A robot's forearm rolls about its own length and carries the wrist. This is its main member. Distances run forward from its rear end.

- Rear: a drive shaft with a flange 142 mm across bolts on, with sixteen M10 screws on 122 mm, centred at 90 mm.
- A taper roller bearing, 140 mm bore and 32 mm wide, bears against a shoulder at 45 mm.
- A shaft seal for 185 mm runs from 51 to 64 mm. The fixed housing ends at 65 mm, 222 mm across, and has a 6 mm gauge hole 121 mm below the axis for the zero position.
- Wrist: face at 815 mm, recess 124 mm, twelve M12 threads on 176 mm, one 8 mm dowel.
- Leads run through the middle. An air line and one lead must come out at the side between the housing and a hose clamp, which grips a 164 mm round from 435 to 485 mm.
- Load: 4.9 kN m of bending at the bearing, in any direction as the arm rolls, and 2,450 N m of torsion.
- Coolant and chips.

Bending from every side calls for a round tube. It is ductile iron, sand cast round one core, with a 12 mm wall and 164 mm outside where the clamp sits.

The weak section is the side window for the air line, 113 by 76 mm. With the window on the stretched side, the section modulus is about 122 cm³, so 4.9 kN m gives 40 MPa.

Apart from a clip thread and a drain hole, only the ends are machined, and the bearing journal and seal land are ground. The seal land is larger than the bearing's inner ring, so that ring can pass through the seal at assembly. Just in front of the housing a collar of 218 mm stands 3 mm off its end face and keeps chips from the seal.

Toward the wrist the body narrows to 152 mm. This makes room for the heads of the M12 screws, which go in from behind through a flange 25 mm thick. A small lug under the collar takes a gauge pin for the zero position.

The 6.6 mm drain hole is on the lowest line with the forearm level at its zero position, 403 mm from the rear end. Coolant 17 mm deep runs over into the wrist, and a hole 60 mm to the side of that line would open 29 mm above the bottom of the bore, too high to prevent it.

CAD program (CadQuery, mm):

```python
"""Forearm tube. x runs forward along its axis, with the rear end at x = 85; z is up at the zero position."""

import math
import cadquery as cq

PITCH = {6: 1, 10: 1.5}
TAP_DRILL = {6: 5, 10: 8.5}
CLEAR = {12: 13.5}
PLAY = 0.06
SHRINK = 0.06
DRAFT = 2
DRAIN_D = 6.6
ZERO_PIN_D = 6

FOREARM_BEARING_BORE, FOREARM_BEARING_WIDTH = 140, 32
FOREARM_SEAL_BORE = 185
FOREARM_BEARING_X = 98
ZERO_4, ZERO_LUG_D = (0, -121), 20  # under the collars of housing and tube
TUBE_START, WRIST_JOINT, BEARING_SHOULDER, WRIST_PILOT = 85, 900, FOREARM_BEARING_X + FOREARM_BEARING_WIDTH, 124
TUBE_PROFILE = [(0, TUBE_START), (73, TUBE_START), (73, 126, 2), (95.5, 127), (95.5, 152), (109, 153), (109, 172, 4), (90, 177, 10), (82, 215, 100), (82, 620, 500), (76, 800, 500), (76, 871, 2), (102, 872), (102, WRIST_JOINT + 5), (0, WRIST_JOINT + 5)]
TUBE_ROOM = [(0, TUBE_START - 15), (32, TUBE_START - 15), (36, 120, 15), (70, 175, 30), (70, 620), (64, 800), (64, 850, 20), (53, 875, 10), (53, WRIST_JOINT + 20), (0, WRIST_JOINT + 20)]
TUBE_D = 164
TUBE_WINDOW = (222, 335, -38, 38, 26)
SHAFT_PILOT = 90


def outline(workplane, points):
    """A wire of straight lines, with the corners rounded that have a radius."""
    corners = [cq.Vector(p[0], p[1]) for p in points]
    path = workplane
    for k, point in enumerate(points):
        here, radius = corners[k], point[2] if len(point) > 2 else 0
        start = here
        if radius:
            back = (corners[k - 1] - here).normalized()
            on = (corners[(k + 1) % len(points)] - here).normalized()
            half = back.getAngle(on) / 2
            leg = radius / math.tan(half)
            start, end = here + back * leg, here + on * leg
            middle = here + (back + on).normalized() * (radius / math.sin(half) - radius)
        path = path.lineTo(start.x, start.y) if k else path.moveTo(start.x, start.y)
        if radius:
            path = path.threePointArc((middle.x, middle.y), (end.x, end.y))
    return path.close()


def turned(profile):
    """Revolves a profile of (radius, level) about the x axis."""
    plane = cq.Plane(origin=(0, 0, 0), xDir=(0, 0, -1), normal=(0, -1, 0))
    return outline(cq.Workplane(plane), profile).revolve(360, (0, 0), (0, 1))


def section(y, a0, a1, b0, b1, radius, inset=0):
    """A rounded rectangle across the y axis, moved inward by the inset."""
    a0, a1, b0, b1 = a0 + inset, a1 - inset, b0 + inset, b1 - inset
    radius = max(radius - inset, 3)
    points = [(a0, b0, radius), (a1, b0, radius), (a1, b1, radius), (a0, b1, radius)]
    return outline(cq.Workplane("XZ", origin=(0, y, 0)), points).val()


def lofted(sections):
    return cq.Workplane(obj=cq.Solid.makeLoft(sections, True))


def cutter(places, profile):
    """Turns a profile of (radius, height over the face) and sets it at each place."""
    tool = outline(cq.Workplane("XZ"), profile).revolve(360, (0, 0), (0, 1)).solids().val()
    return places.eachpoint(lambda loc: tool.moved(loc), True)


def spigot(places, d, depth, outer, lead=1):
    r = d / 2
    profile = [(r - lead, 0), (outer / 2, 0), (outer / 2, -depth), (r, -depth)]
    if lead:
        profile.append((r, -lead))
    return cutter(places, profile)


def seat(places, d, depth, lead=1):
    r = d / 2
    return cutter(places, [(0, 0), (r + lead, 0), (r, -lead), (r, -depth), (0, -depth)])


def hole(places, d, depth, kind="drill"):
    drill, full = pilot_hole(d, depth, kind)
    point = drill / 2 * math.tan(math.radians(20))
    profile = [(0, 0), (d / 2, 0), (d / 2, -depth)]
    if full > depth:
        profile += [(drill / 2, -depth), (drill / 2, -full)]
    return cutter(places, profile + [(0, -full - point)])


def pilot_hole(d, depth, kind):
    """The drill that opens a hole, and its depth at full diameter."""
    if kind == "tap":
        return TAP_DRILL[d], depth + 2 * PITCH[d]
    if kind == "ream":
        return d - 0.2, depth + 1
    return d, depth


def rearward(x):
    return cq.Workplane("ZY", origin=(x, 0, 0))


def forward(x):
    return cq.Workplane("YZ", origin=(x, 0, 0))


# skin
lug = (153.5, 171.5, ZERO_4[1] - ZERO_LUG_D / 2, -100, 4)
skin = turned(TUBE_PROFILE).union(lofted([section(y, *lug, inset=abs(y) / 20) for y in (-14, 0, 14)]))

# room, with a window that narrows outward by the draft
window = lofted([
    section(40, *TUBE_WINDOW),
    section(100, *TUBE_WINDOW, inset=60 * math.tan(math.radians(DRAFT))),
])
room = turned(TUBE_ROOM).union(window)

piece = skin.cut(room)

# seats and spigots
piece = (
    piece
    # bearing journal
    .cut(spigot(rearward(TUBE_START), FOREARM_BEARING_BORE + SHRINK, BEARING_SHOULDER - TUBE_START, 194), clean=False)
    # bearing shoulder
    .cut(spigot(rearward(BEARING_SHOULDER), 160, 4, 194, 0), clean=False)
    # seal land: wider than the bearing's cone, which passes through the seal
    .cut(spigot(rearward(BEARING_SHOULDER + 4), FOREARM_SEAL_BORE, 17, 194, 2), clean=False)
    # shaft recess
    .cut(seat(rearward(TUBE_START), SHAFT_PILOT, 5, 0.5), clean=False)
    # wrist pilot
    .cut(spigot(forward(WRIST_JOINT + 5), WRIST_PILOT - PLAY, 5, 206), clean=False)
    # screw face
    .cut(spigot(rearward(870), 156, 5, 206, 0), clean=False)
)

# holes
piece = (
    piece
    # shaft threads
    .cut(hole(rearward(TUBE_START).polarArray(122 / 2, 0, 360, 16), 10, 23, "tap"), clean=False)
    # axis 4 zero hole: a gauge pin enters both of a pair when the axis stands at zero
    .cut(hole(forward(172).pushPoints([ZERO_4]), ZERO_PIN_D, 20, "ream"), clean=False)
    # clip thread
    .cut(hole(cq.Workplane("ZX", origin=(447, TUBE_D / 2, 0)), 6, 7, "tap"), clean=False)
    # drain hole on the lowest line: coolant 17 deep runs over into the wrist
    .cut(hole(cq.Workplane("YX", origin=(488, 0, -84)), DRAIN_D, 16), clean=False)
    # wrist screw holes
    .cut(hole(forward(WRIST_JOINT).polarArray(176 / 2, 15, 360, 12), CLEAR[12], 29), clean=False)
    # wrist dowel hole
    .cut(hole(forward(WRIST_JOINT).pushPoints([(0, 88)]), 8, 10, "ream"), clean=False)
)

result = piece
```
